In each pole of a 100 A, 480 V fused switch, this part takes the current from a swinging blade to the fuse below. Sizes in mm from the point on the plastic deck under the blade's pivot, seen from the front.

- Blade: 3 thick, 16 wide, round end on the pivot axis 26 above the deck. It swings 50° and must stay in contact throughout.
- Fuse blade: 19.05 x 3.18, on edge, centred 37 below, 8 left and 26.5 above the deck. Pushed in from the front.
- Deck pilot holes for 4.2 screws: 20 below, 4.5 right; 55.5 below, 8 left.
- A hairpin spring 10 wide squeezes each contact, 19 to 29 above the deck.
- Room: walls 15 either side of the pivot, ending 21 below it. Around the pivot, from 12 above the deck, a slot 13 wide in the rotor.
- 40 °C, indoors. 9,000 a year.

Blade and fuse lie 8 mm out of line, and a joint between them would add heat, so both contacts rise from one foot. It is stamped and bent from 1.5 mm CuCr1Zr, which conducts well and keeps its spring when hot, then silvered for low contact resistance.

Each contact is a pair of wings 18 mm long. They lean inward from the foot, then run upright for about 15 mm, 3 mm apart for the switch blade and 3.18 mm for the fuse.  These gaps, as drawn, are those with the blades in. Each wing must be formed tight, 0.4° further in for the switch blade and 1.4° for the fuse, so that with its hairpin spring it presses with 32 N and 52 N; formed as drawn, it would have only the hairpin's 24 N or so. Flared tips lead the fuse in.

The foot is 19 mm wide at the contacts and 23.5 mm at the upper screw, so the 4.5 mm hole still leaves 19 x 1.5 = 28.5 mm² straight across: 100 / 28.5 = 3.5 A/mm². It reaches 14 mm left of the pivot there, inside the wall, and spreads further only below the wall's end. Its steps stay 2 mm clear of the wings, so these can be bent.

CAD program (OpenSCAD, mm):

```openscad
// Hinge clip.

$fn = 96;

BAR_T = 3;
PIVOT = [51, 339];
CLIP_T = 1.5;
CLIP_L = 18;
CLIP_FOOT = 19;
CLIP_WAIST = 31.5;
CLIP_SLOPE = 50;
FUSE_BLADE = [19.05, 3.18, 25.4];
FUSE_SHIFT = 8;
LINE_CLIP_Z = 302;
HINGE_SCREWS = [[4.5, PIVOT[1] - 20], [-FUSE_SHIFT, LINE_CLIP_Z - 18.5]];
eps = 0.1;

function polar(length, angle) = length * [cos(angle), sin(angle)];

function heading(a, b) = atan2(b[1] - a[1], b[0] - a[0]);

// Arc around the bend at p, offset to the left of a middle line of radius r.
function bend(p, from, to, r, offset) =
    let (turn = (to - from + 540) % 360 - 180,
         side = sign(turn),
         centre = p - polar(r * tan(abs(turn) / 2), from) + side * polar(r, from + 90),
         steps = ceil(abs(turn) / 360 * $fn))
    [for (i = [0 : steps]) centre + polar(offset - side * r, from + turn * i / steps + 90)];

// One side of the bent sheet, from the first point to the last.
function edge(points, r, offset) =
    let (n = len(points))
    concat(
        [points[0] + polar(offset, heading(points[0], points[1]) + 90)],
        [for (i = [1 : n - 2])
            each bend(points[i], heading(points[i - 1], points[i]),
                      heading(points[i], points[i + 1]), r, offset)],
        [points[n - 1] + polar(offset, heading(points[n - 2], points[n - 1]) + 90)]
    );

function reversed(list) = [for (i = [len(list) - 1 : -1 : 0]) list[i]];

// Section of bent sheet whose middle line runs through the points.
module strip(points, thickness, inside_r) {
    r = inside_r + thickness / 2;
    polygon(concat(edge(points, r, thickness / 2),
                   reversed(edge(points, r, -thickness / 2))));
}

// Copper foot with a pair of wings at each [x, y, gap] and a hole at each [x, y, d].
module make_clip(foot, wings, holes) {
    mid = CLIP_T / 2;
    corner = CLIP_FOOT / 2 + 1.5 * CLIP_T * tan(90 - CLIP_SLOPE / 2);
    difference() {
        union() {
            linear_extrude(CLIP_T) polygon(foot);
            for (w = wings) {
                waist = w[2] / 2 + mid;
                wing = [[corner, mid],
                        [waist, mid + (corner - waist) * tan(CLIP_SLOPE)],
                        [waist, CLIP_WAIST],
                        [waist, CLIP_WAIST] + polar(4, 60)];
                translate([w[0], w[1], 0])
                    rotate([90, 0, 0])
                        linear_extrude(CLIP_L, center = true)
                            strip(concat([for (p = reversed(wing)) [-p[0], p[1]]], wing),
                                  CLIP_T, CLIP_T);
            }
        }
        for (h = holes)
            translate([h[0], h[1], -eps])
                cylinder(d = h[2], h = CLIP_T + 2 * eps);
    }
}

half = CLIP_FOOT / 2;
fuse = LINE_CLIP_Z - PIVOT[1];
holes = [for (s = HINGE_SCREWS) [s[0], s[1] - PIVOT[1], 4.5]];
upper = -CLIP_L / 2 - 2;
lower = fuse + CLIP_L / 2 + 2;
end = holes[1][1] - 7;
left = -FUSE_SHIFT - half;
right = half - FUSE_SHIFT;
foot = [[half, CLIP_L / 2], [-half, CLIP_L / 2], [-half, upper], [left + 3.5, upper],
        [left + 3.5, lower + 3.5], [left, lower], [left, end], [right, end],
        [right, lower], [half, lower]];

make_clip(foot, [[0, 0, BAR_T], [-FUSE_SHIFT, fuse, FUSE_BLADE[1]]], holes);
```
